- Aligns two aluminium case halves of a small servo, so that gear shafts held in both stay parallel. Two are used, 39.6 mm apart.
- An M2 screw passes through the middle of each.
- Datum: the seam between the halves. Lower half: 3.00 mm hole, 2.5 deep. Upper half: 3.00 mm hole, 2.1 deep.
- Must stay in the lower half whenever the upper one is taken off for repair, and let it go by hand.
- Allow 100 N of side load on each.
- 3,000 a year.

Putting the dowel round the screw saves a separate place for it in a thin-walled case. The hole is 2.2 mm, which clears the M2 screw and leaves a 0.4 mm wall. The side load shears it at 100 / 3.24 mm² = 31 MPa, little for stainless 303, which also turns cleanly from bar.

The two ends differ by hundredths. Below the seam it is 3.015 mm, a press fit that stays put. Above, it is 2.995 mm, a close slip fit that sets the position and still parts by hand. It reaches 2 mm down and 1.6 mm up, so it bottoms in neither hole. Both outer ends have a 0.15 mm chamfer to start them.

The part in CadQuery (millimetres):

```python
"""Dowel sleeve. z = 0 is the seam: tight below it, a close slip fit above."""

import cadquery as cq

SCREW_CLEAR = 2.2
BUSH_PRESS = 0.015
EDGE = 0.15
DOWEL_D, DOWEL_DOWN, DOWEL_UP, DOWEL_PLAY = 3, 2, 1.6, 0.005  # two sleeves round the screws align the case halves across the seam

sleeve = (
    cq.Workplane("XY")
    .circle((DOWEL_D + BUSH_PRESS) / 2)
    .extrude(-DOWEL_DOWN)
    .faces("<Z")
    .edges()
    .chamfer(EDGE)
)
slip = (
    cq.Workplane("XY")
    .circle((DOWEL_D - DOWEL_PLAY) / 2)
    .extrude(DOWEL_UP)
    .faces(">Z")
    .edges()
    .chamfer(EDGE)
)
bore = (
    cq.Workplane("XY", origin=(0, 0, -DOWEL_DOWN))
    .circle(SCREW_CLEAR / 2)
    .extrude(DOWEL_DOWN + DOWEL_UP)
)

result = sleeve.union(slip).cut(bore)
```
